- Holds the spindle of a wheel that grips tennis balls and throws them up a ramp.
- Datum: spindle axis; z = 0 at the block's end nearer the wheel, whose middle lies at z -14.5.
- Inside: two 626 bearings (19 x 6 mm) with a 6 mm spacer between them, pressed on the shaft beforehand and fitted from the end away from the wheel. The first starts at z 2. The shaft's collar is 9 mm.
- Mounting: a flat steel wall 20 mm from the axis, 2 mm thick, with two M4 screws 22 mm apart at z 10.
- A 1.5 mm cover plate closes the far end with two M4 screws, 26 mm apart, parallel to the wall.
- Load: 80 N on the wheel, away from the wall; 1,480 rpm.
- 240 yearly.

Both bearings must line up, so they share one 19 mm H7 bore, cut in a single set-up. The block is milled from 6061 aluminium.

A floor 2 mm thick, with a 16 mm hole, holds the first outer ring and lets the collar through. The bore above it is 18.1 mm deep for a stack of 18 mm. The 0.1 mm of float keeps the cover plate from squeezing the bearings.

The wheel's middle is 19.5 mm from the nearer bearing's and 31.5 mm from the other's, so the nearer one takes 80 x 31.5 / 12 = 210 N. The block tries to tip about its far edge, so the two wall screws share 80 x 34.6 / 10 = 277 N. Threads 8 mm deep hold that easily.

The outside is 34 by 36 by 20.1 mm. The width comes from the cover's screws: their threads have 1.5 mm of metal toward the bore and 3 mm toward the outside.

The part in CadQuery (millimetres):

```python
"""Bearing block. Two 626 bearings in one H7 bore; the face at -x lies on the channel wall."""

import cadquery as cq

SIDES = (1, -1)  # left, right
DECK = 25
WHEEL_D = 90
AXLE_Z = WHEEL_D / 2
BRACKET_H = AXLE_Z - DECK
BEARING_D, BEARING_W, SPACER_L = 19, 6, 6  # 626
BLOCK_FLOOR = 2
BLOCK_HALF = 18
BLOCK_OUT = 14
BLOCK_HOLES = 11
KEEPER_R = 13
BEARING_STACK, END_FLOAT = 2 * BEARING_W + SPACER_L, 0.1
BLOCK_H = BLOCK_FLOOR + BEARING_STACK + END_FLOAT

BLOCK_BORE, BLOCK_THREAD = 16, 8

housing = (
    cq.Workplane("XY")
    .box(BRACKET_H + BLOCK_OUT, 2 * BLOCK_HALF, BLOCK_H, centered=(False, True, False))
    .translate((-BRACKET_H, 0, 0))
    .faces(">Z")
    .workplane(origin=(0, 0, 0))
    .cboreHole(BLOCK_BORE, BEARING_D, BLOCK_H - BLOCK_FLOOR)
    .faces(">Z")
    .edges("%CIRCLE")
    .chamfer(0.3)
)
housing = (
    housing.faces(">Z")
    .workplane(origin=(0, 0, 0))
    .pushPoints([(0, k * KEEPER_R) for k in SIDES])
    .hole(4, BLOCK_THREAD)
    .faces("<X")
    .workplane(origin=(0, 0, BLOCK_H / 2))
    .pushPoints([(k * BLOCK_HOLES, 0) for k in SIDES])
    .hole(4, BLOCK_THREAD)
)

result = housing
```
